Design the dish on which a drone's 30 L spray tank stands. 150 a year.

Datum: the tank's axis, at the underside of the flange that the dish hangs from. M5 screws on a 304 mm circle, eight of them, the first on the x axis, go up through that flange. Its opening is 290 mm across inside the well.

The tank's foot is 272 mm across. Its heel is rounded to 8 mm, with the rounding's centre 128 mm from the axis and 18.3 mm below datum. The outlet's 50 mm shoulder comes down to 33 mm below datum; from there an M30 thread goes on down to a hand nut. Two spray bars hang beneath on M4 screws at (±25, 73.5) and (±25, -56.5).

The full tank presses with about 320 N, and four times that in a hard landing. Spilt pesticide runs down the well all round the tank, and none may stay.

The shape is a round dish, at 150 a year, so I spin it from 1.5 mm 5052-H32 over one former and powder-coat it.

A rim 316 mm across takes the eight screws. Below the well the wall goes down at 278 mm inside, which leaves the tank's foot 3 mm all round. Then a cone slopes in at 13° to a floor, which falls on at 1.6° to a flat 52 mm across, 33 mm below the flange. The cone carries the heel on a ring 130 mm from the axis and centres the tank as it comes down. The outlet's shoulder rests on the flat, and a 31 mm hole passes its thread.

That ring of contact would dam the spill outside it. Four 6 mm holes, centred 132 mm out, therefore cut across the ring and drain the well. Four more, 30 mm out, drain the space under the tank at its lowest, beside the outlet's shoulder. A level floor 200 mm across would keep 0.03 L for each millimetre left on it; the fall of 1.6° brings that to the holes. Drops still cling to the coat and creep under the shoulder, so after a spill the tank must come out, and the dish be rinsed and wiped.

Metal on metal, the joint between rim and flange would let spill creep in and stay. I therefore hang the dish on a 3 mm bead of polyurethane sealant, laid on the rim on a 294 mm circle, between the well and the screws' holes. What squeezes out into the well is smoothed to a fillet. Whenever the dish comes off, the bead is cut and laid anew.

In a hard landing the ring bears 1,280 / 817 = 1.6 N/mm. The bars' screws go through 4.5 mm holes in the floor. Its underside lies 1.0 mm above the flat's at y = -56.5, and 1.4 mm at y = 73.5. I therefore ask the bars' designer for M4 washers, 0.8 mm thick, between dish and bar: one on each screw at y = -56.5, and two at y = 73.5. The screws' heads, 2.2 mm high, come up to 29.4 mm below the flange, and I ask the tank's designer to keep the full tank's floor above them.

The model, in build123d:

```python
"""Tank seat. z = 0 lies 278 mm above the datum, which is the flange's underside."""

import math
from collections import namedtuple
from build123d import *

DRAIN_D = 6
FLANGE_Z = -278
TIE_ROD_R = 152
TIE_RODS = 8
SEAT_T, SEAT_R, SEAT_FLAT_R, SEAT_Z, SEAT_KNEE_Z, SEAT_BEND, SEAT_RIM_R, SEAT_HOLE_D = 1.5, 139, 26, -311, -302, 4.5, 158, 31
SEAT_FOOT_R, SEAT_FOOT_Z = 110, -308.7  # the cone's foot, from which the floor falls to the flat under the outlet's shoulder
SEAT_DRAINS = [(-30, 0), (30, 0), (0, -30), (0, 30)]  # at the floor's lowest, beside the shoulder
HEEL_DRAINS, HEEL_DRAIN_R = 4, 132  # across the ring on which the tank stands, so that the well drains past it
BAR_Y = 65
BAR_SCREWS = [(-25, 8.5), (25, 8.5)]
Z = Vector(0, 0, 1)
CLEAR = {3: 3.4, 4: 4.5, 5: 5.5, 6: 6.6}
Bore = namedtuple("Bore", "at along d depth blind pitch ream", defaults=(False, 0, False))


def drill(holes):
    """Cuts the holes into the piece that is being built; a blind thread has three pitches of core hole under it."""
    cutters = []
    for h in holes:
        mouth = Plane(h.at, z_dir=h.along)
        cutters.append(Solid.make_cylinder(h.d / 2, h.depth, mouth))
        if h.blind and h.pitch:
            cutters[-1] += Solid.make_cylinder((h.d - h.pitch) / 2, h.depth + 3 * h.pitch, mouth)
    add(cutters, mode=Mode.SUBTRACT)


def outline(corners):
    """A face from its corners (x, y) or (x, y, radius)."""
    with BuildSketch() as sketch:
        Polygon(*[c[:2] for c in corners], align=None)
        for x, y, radius in (c for c in corners if len(c) == 3 and c[2]):
            fillet(sketch.vertices().sort_by_distance((x, y, 0))[0], radius)
    return sketch.face()


def flat(at, spot):
    """Where a spot of a placed piece lies in the plan."""
    return tuple((at * Pos(*spot)).position)[:2]


def strip(corners, t, r):
    """The section of a bent sheet, from the corners of its right-hand face; r is the inside radius."""
    points = [Vector(c) for c in corners]
    ways = [(b - a).normalized() for a, b in zip(points, points[1:])]
    right, left = [], []
    for p, a, b in zip(points, ways[:1] + ways, ways + ways[-1:]):
        q, turn = p + Z.cross(a + b) * (t / (1 + a.dot(b))), a.cross(b).Z
        radii = (0, 0) if abs(turn) < 1e-6 else (r + t, r) if turn > 0 else (r, r + t)
        right.append((p.X, p.Y, radii[0]))
        left.append((q.X, q.Y, radii[1]))
    return outline(right + left[::-1])


TIE_SPOTS = [flat(Rot(0, 0, 360 / TIE_RODS * k), (TIE_ROD_R, 0)) for k in range(TIE_RODS)]


def down(spots, d, top, depth):
    return [Bore((x, y, top), -Z, d, depth) for x, y in spots]


SEAT_SECTION = [(SEAT_RIM_R, FLANGE_Z), (SEAT_R, FLANGE_Z), (SEAT_R, SEAT_KNEE_Z), (SEAT_FOOT_R, SEAT_FOOT_Z), (SEAT_FLAT_R, SEAT_Z), (SEAT_HOLE_D / 2, SEAT_Z)]  # the rim is hung on a bead of sealant
BAR_SPOTS = [(x, y + s * BAR_Y) for s in (-1, 1) for x, y in BAR_SCREWS]
SEAT_SLOPE = math.atan2(SEAT_KNEE_Z - SEAT_FOOT_Z, SEAT_R - SEAT_FOOT_R)
HEEL_DRAIN = Pos(HEEL_DRAIN_R, 0, SEAT_FOOT_Z + (HEEL_DRAIN_R - SEAT_FOOT_R) * math.tan(SEAT_SLOPE)) * Rot(0, -math.degrees(SEAT_SLOPE), 0) * Pos(0, 0, -SEAT_T)
HEEL_MOUTHS = [Plane(Rot(0, 0, 180 / TIE_RODS + 360 / HEEL_DRAINS * k) * HEEL_DRAIN) for k in range(HEEL_DRAINS)]
SEAT_HOLES = (down(TIE_SPOTS, CLEAR[5], FLANGE_Z, SEAT_T) + down(BAR_SPOTS, CLEAR[4], SEAT_FOOT_Z, 3 * SEAT_T) + down(SEAT_DRAINS, DRAIN_D, SEAT_FOOT_Z, 3 * SEAT_T)
              + [Bore(mouth.origin, mouth.z_dir, DRAIN_D, 2 * SEAT_T) for mouth in HEEL_MOUTHS])


def seat_section():
    return strip(SEAT_SECTION, SEAT_T, SEAT_BEND - SEAT_T)


with BuildPart() as seat:
    revolve(Plane.XZ * seat_section(), Axis.Z)
    drill(SEAT_HOLES)

result = seat.part
```
